Two roller-lever switches report the ends of a furnace shutter's 15 mm lift, and a dog on the moving plate's end face must press each one at its own end and free it at the other. Measured outward from that face, along it from the swing axis (y) and down from the plate's top, M4 threads lie at y 28.5 and 37.5, 5 down; with the plate raised, one roller (y -30.3 to -27.3) must be pressed inward to 0 at 28.7 down, and with it lowered, the other (y 14.7 to 17.7) must be pressed outward to 10 at 28.3 down. The second switch's bracket begins 5.5 out at y 1 to 13, the first's reaches 4.5 out at y -33.5 to -32, and screw heads hang 3 below the raised plate's top at y -27; loads are the levers' light springs, in a dust-free room, for 120 units a year.

One piece has to reach two rollers that lie on opposite sides of it. I mill it from 6061 and hard anodise it, because both rollers run on its faces.

A post 10 thick is screwed to the plate, and its outer face presses the second switch. From there a web 3.5 thick passes the second switch's bracket with 2 mm to spare; at the post's thickness it would strike it. The web ends in a blade only 9.5 high, 25.5 below the plate's top. One as tall as the web would hit the hanging screw heads and keep the first switch pressed when the plate is down. The blade's tip, at y -31, reaches 0.7 past the first roller and stops 1 mm short of that switch's bracket.

Each roller is met by a 45° ramp, on the blade's upper edge and on the post's lower end. Both ramps end 28.5 down, so at the end of travel each roller stands 0.2 on the flat. The corner between web and blade has radius 4.5, for an 8 mm cutter.

The model, in OpenSCAD:

```openscad
// Lift dog. The blade's upper ramp trips the up switch, the post's lower ramp the down switch.
// x = 0 is the plate's end face, and outward is -x; y runs from the swing axis; z = 0 is the dog's foot, 35 below the plate's top.

$fn = 96;
eps = 0.01;

CLEAR_4 = 4.5;
SMALL_CORNER = 4.5;
LIFT_Y = [-52, 42];
LIFT_Z = 150;
LIFT_T = 10;
LIFT_TOP = LIFT_Z + LIFT_T;
LIFT_DOG_T = 10;
LIFT_DOG_BLADE = 3.5;
LIFT_DOG_Z = 125;
LIFT_DOG_TRIP = 6.5;
RAMP = 3;
LIFT_DOG_Y = [-31, -24, -13, 14];  // blade's tip, its ramp's end, web's start, post's start
LIFT_DOG_SCREWS = [28.5, 37.5];

tip = LIFT_DOG_Y[0];
ramp = LIFT_DOG_Y[1];
web = LIFT_DOG_Y[2];
post = LIFT_DOG_Y[3];
top = LIFT_TOP - LIFT_DOG_Z;
crest = LIFT_DOG_TRIP + RAMP;

module blade() {
    translate([-LIFT_DOG_BLADE, 0, 0])
        rotate([90, 0, 90])
            linear_extrude(LIFT_DOG_BLADE)
                offset(r = -SMALL_CORNER) offset(delta = SMALL_CORNER)
                    polygon([
                        [tip, 0], [post + eps, 0], [post + eps, top],
                        [web, top], [web, crest], [tip, crest]  // web
                    ]);
}

module post() {
    translate([0, LIFT_Y[1], 0])
        rotate([90, 0, 0])
            linear_extrude(LIFT_Y[1] - post)
                polygon([
                    [0, 0], [0, top], [-LIFT_DOG_T, top],
                    [-LIFT_DOG_T, LIFT_DOG_TRIP], [-LIFT_DOG_BLADE, 0]
                ]);
}

// The upper ramp, with a conical end where the cutter runs out.
module upper_ramp() {
    hull()
        for (y = [tip - eps, ramp])
            translate([-RAMP, y, crest])
                rotate([0, 90, 0])
                    cylinder(h = RAMP + eps, r1 = 0, r2 = RAMP + eps);
}

difference() {
    union() {
        blade();
        post();
    }
    upper_ramp();
    for (y = LIFT_DOG_SCREWS)
        translate([-LIFT_DOG_T - eps, y, top - LIFT_T / 2])
            rotate([0, 90, 0])
                cylinder(h = LIFT_DOG_T + 2 * eps, d = CLEAR_4);
}
```
